A robotic hand of about 1 kg is shown on a counter, and this part holds it upright by a metal mount. Take the centre of the mount's underside as datum. The mount's foot is 36 mm square for the first 5 mm, then widens evenly to 43 mm at 24.5 mm, where a 50 mm round flange begins. Four M4 screws come up from below on a 40 mm circle, on the diagonals, and pull the mount down. Underneath lies a 110 mm square ballast plate with M4 bolt holes on a 92 mm square. A cable elbow of 7.6 mm diameter leaves sideways toward −x, centred 14 mm up. People push the fingers with up to 12 N while it is bolted down. We need 400 a year, for dry rooms.

The screws clamp the mount straight through the base, so this part is mostly squeezed and only has to keep the mount square. That suits printed PETG, and 400 a year pays for no mould. It prints flat on its 6 mm plate, which follows the ballast plate's 110 mm outline and bolt holes.

A 5 mm high sill surrounds the foot with 0.3 mm of play on each side. Above it only two walls remain, at +y and −y, 34 mm wide at the top and flared toward the sill; the x sides stay open, so the cable elbow passes well above the sill. The walls' inner faces slope outward with the mount, which leaves 5.2 mm of thickness just above the sill and 1.5 mm at the top. Nothing overhangs in printing. Four 2 mm ribs at the walls' edges stiffen them. The walls end at 24.2 mm, 0.3 mm under the flange, so that the mount seats on the plate and not on the walls.

The model, in CadQuery:

```python
"""Stand. The origin is on top of its plate."""

import cadquery as cq

BASE_W, BASE_R, BASE_HOLES, BASE_HOLE = 110, 3, 92, 4.5
PLATE_T = 6
STAND_H, SILL_W, SILL_H = 27, 44, 5
WALL_W, WALL_OUT, RIB_T, RIB_OUT = 34, 23.5, 2, 28
MOUNT_FOOT = 36
MOUNT_TOP = 43
MOUNT_CIRCLE = 40
MOUNT_RIM = 2.5

foot, top, half, high = MOUNT_FOOT / 2 + 0.3, MOUNT_TOP / 2 + 0.5, WALL_W / 2, STAND_H - MOUNT_RIM - 0.3

stand = (
    cq.Workplane("XZ")
    .polyline([(-SILL_W / 2, 0), (SILL_W / 2, 0), (half - RIB_T, high), (RIB_T - half, high)])
    .close()
    .extrude(SILL_W / 2, both=True)
)
walls = cq.Workplane("XY").rect(2 * half, 2 * WALL_OUT).extrude(high)
rib = (
    cq.Workplane("YZ", origin=(half - RIB_T, 0, 0))
    .polyline([(-RIB_OUT, 0), (RIB_OUT, 0), (WALL_OUT, high - 2), (-WALL_OUT, high - 2)])
    .close()
    .extrude(RIB_T)
)
opening = (
    cq.Workplane("YZ")
    .polyline([(-foot, 0), (foot, 0), (foot, SILL_H), (top, high), (-top, high), (-foot, SILL_H)])
    .close()
    .extrude(30, both=True)
)
sill = cq.Workplane("XY").rect(SILL_W, SILL_W).rect(2 * foot, 2 * foot).extrude(SILL_H)
plate = (
    cq.Workplane("XY", origin=(0, 0, -PLATE_T))
    .rect(BASE_W, BASE_W)
    .extrude(PLATE_T)
    .edges("|Z")
    .fillet(BASE_R)
    .faces(">Z")
    .workplane(origin=(0, 0, 0))
    .rarray(BASE_HOLES, BASE_HOLES, 2, 2)
    .hole(BASE_HOLE)
    .faces(">Z")
    .workplane(origin=(0, 0, 0))
    .polarArray(MOUNT_CIRCLE / 2, 45, 360, 4)
    .hole(BASE_HOLE)
)

result = (
    stand.union(walls)
    .union(rib)
    .union(rib.mirror("YZ"))
    .cut(opening)
    .union(sill)
    .union(plate)
)
```
